This part cools a 22 W rectifier module and carries the upper metalwork of a power card, 2,000 a year, in 40 °C forced air. Measured in mm from a corner of the board's top face (x, y, height), it rests on M4 posts at height 82 at (5, 7.5), (5, 225), (51, 63.2) and (51, 187.4), and at height 30 at (141.5, 7.5) and (162.5, 224), the last of which earths it. The module's base faces up at height 30, centred at (162, 156.7), with M5 screws 60 apart along y. Capacitors reach x = 89. Hot live bands start at x = 101.3 and height 38.6, and live 8 mm hexagons rise at x = 130 and 200, y = 71.5 and 222.5; all need 5.5 of air. A TO-247 with its insulating pad and a TO-220 stand with their backs at x = 189.5, screws at height 21, y = 209.4 and 131. The TO-247 reaches 15 below its screw. A cover takes M3 screws at x = 79, y = 6.5, 128 and 233; its M3 posts at x = 165, y = 6.5 and 233 can each press down 165 N.

The supports lie at two heights, with a cool side and a hot side between them, so one sheet steps down: flange, web, shelf and lip. It is laser-cut and bent three times, which needs no die. 3 mm 5052-H32 spreads the heat and bends at a 3 mm radius.

The web fills x = 92 to 95, 3 mm from the capacitors and 6.3 mm from the live bands. The 21 mm holes leave 5.9 mm round the corners of two live hexagons, and the lip keeps as much from the other two. The lip ends 9 mm above the board, but a 20 mm wide tongue goes down to 5.5 mm, so the whole TO-247 has metal behind it.

The worst load is 165 N on the shelf, 23.5 mm beyond a post. Spread at 45 degrees, that is about 3,900 N·mm on 24.5 mm of 3 mm sheet, or 105 MPa, below yield. The 4.2 and 6.4 mm holes take pressed-in steel nuts, and the lip is tapped M3.

The sheet is anodised, and that layer insulates. Left on at the contact with the earthing post, it would make an earth that can't be relied on. So a 10 mm circle on the shelf's underside, round the hole at (162.5, 224), is masked before anodising and stays bare. The post's 9 mm washer can sit 0.4 mm off centre and still lie wholly on bare metal. This costs one masking plug in each part.

The part in CadQuery (millimetres):

```python
"""Heat bracket. z = 0 lies 10.3 below the board's top face, which is at DECK."""

import cadquery as cq

BOARD_T = 1.6
AIR = 5.5  # least from bare live metal to the earthed metalwork, for a 400 V bus
CLEAR = {2.5: 2.8, 3: 3.4, 4: 4.5, 5: 5.5}
FLAT_HEAD = {3: (5.6, 1.65), 4: (7.5, 2.2)}  # DIN 965
SINK = {d: d + 2 * height for d, (_, height) in FLAT_HEAD.items()}  # countersinks that take the heads flush
CONE_T = {3: 0.5, 4: 0.7, 5: 0.8}  # conical spring washers JIS B 1251 1L, pressed flat; free they are 0.25 to 0.3 higher
CLINCH = {3: (4.2, 6.3, 1.5), 5: (6.4, 8.7, 2)}  # shank, body, height
FOOT_L = 8
FOOT_H = FOOT_L + CONE_T[4]
DECK = FOOT_H + BOARD_T  # the parts side
CAP_X, CAP_Y, CAP_PITCH = (30.5, 71.5), 42.5, 41.4
BRIDGE_AT = (162, 156.7)
BRIDGE_H = 30
BRIDGE_FIX = 60
BRIDGE_SCREWS = [(BRIDGE_AT[0], BRIDGE_AT[1] + side * BRIDGE_FIX / 2) for side in (-1, 1)]  # into clinch nuts
SHEET = 3
BEND_R = 3  # one thickness, the least that the alloy bears
BRACKET_Y, BRACKET_L = 1, 236.5
LONG_POST = 82
FLANGE_Z, SHELF_Z = DECK + LONG_POST, DECK + BRIDGE_H  # undersides
TOP_Z, SHELF_TOP = FLANGE_Z + SHEET, SHELF_Z + SHEET
WEB_X, LIP_X, LIP_Z = 95, 189.5, DECK + 9  # faces toward +x; the lip's edge
SEAT_W, SEAT_Z = 20, DECK + AIR  # a tongue of the lip backs the whole transistor
PASS_D = 21
NEAR_ROW = 7.5
CORNER_POSTS = [(5, NEAR_ROW), (5, 225)]
MID_POSTS = [(sum(CAP_X) / 2, CAP_Y + row * CAP_PITCH) for row in (0.5, 3.5)]
SHELF_POSTS = [(141.5, NEAR_ROW), (162.5, 224)]  # the second one earths the metalwork: mask 10 mm round it, underside, from the anodising
RES_X = (130, 200)
RES_Y = (71.5, 222.5)
RES_POSTS = [(x, y) for x in RES_X for y in RES_Y]
BAR_X = sum(RES_X) / 2
COVER_ROWS = (6.5, 233)
COVER_POSTS = [(BAR_X, y) for y in COVER_ROWS]
LAP_X, LAP_MIDDLE = 79, 128
LAP_SCREWS = [(LAP_X, y) for y in (*COVER_ROWS, LAP_MIDDLE)]
DEVICE_Z = DECK + 21
IGBT_Y = 209.4
STAT_Y = 131

web_back, lip_back = WEB_X - SHEET, LIP_X - SHEET
bracket = (
    cq.Workplane("XZ", origin=(0, BRACKET_Y, 0))
    .polyline([
        (0, FLANGE_Z), (0, TOP_Z), (WEB_X, TOP_Z), (WEB_X, SHELF_TOP), (LIP_X, SHELF_TOP),
        (LIP_X, LIP_Z), (lip_back, LIP_Z), (lip_back, SHELF_Z), (web_back, SHELF_Z), (web_back, FLANGE_Z),
    ])
    .close()
    .extrude(-BRACKET_L)
)

# inside and outside of each bend
bends = [
    ((web_back, FLANGE_Z), (WEB_X, TOP_Z)),
    ((WEB_X, SHELF_TOP), (web_back, SHELF_Z)),
    ((lip_back, SHELF_Z), (LIP_X, SHELF_TOP)),
]
for bend in bends:
    for (x, z), radius in zip(bend, (BEND_R, BEND_R + SHEET)):
        corner = cq.selectors.NearestToPointSelector((x, BRACKET_Y + BRACKET_L / 2, z))
        bracket = bracket.edges("|Y").edges(corner).fillet(radius)

seat = cq.Workplane("XY", origin=(lip_back, IGBT_Y, SEAT_Z)).box(
    SHEET, SEAT_W, LIP_Z - SEAT_Z, centered=(False, True, False)
)
bracket = bracket.union(seat)

top = cq.Workplane("XY", origin=(0, 0, TOP_Z))
shelf = cq.Workplane("XY", origin=(0, 0, SHELF_TOP))
lip = cq.Workplane("YZ", origin=(LIP_X, 0, 0))

bracket = (
    bracket.copyWorkplane(top)
    .pushPoints(CORNER_POSTS + MID_POSTS)
    .cskHole(CLEAR[4], SINK[4], 90, depth=SHEET)
    .copyWorkplane(top)
    .pushPoints(LAP_SCREWS)
    .hole(CLINCH[3][0], SHEET)
)
for d, places in (
    (CLINCH[3][0], COVER_POSTS),
    (CLEAR[4], SHELF_POSTS),
    (PASS_D, RES_POSTS[:2]),
    (CLINCH[5][0], BRIDGE_SCREWS),
):
    bracket = bracket.copyWorkplane(shelf).pushPoints(places).hole(d, SHEET)
bracket = (
    bracket.copyWorkplane(lip)
    .pushPoints([(IGBT_Y, DEVICE_Z), (STAT_Y, DEVICE_Z)])
    .hole(3, SHEET)  # M3
)

result = bracket
```
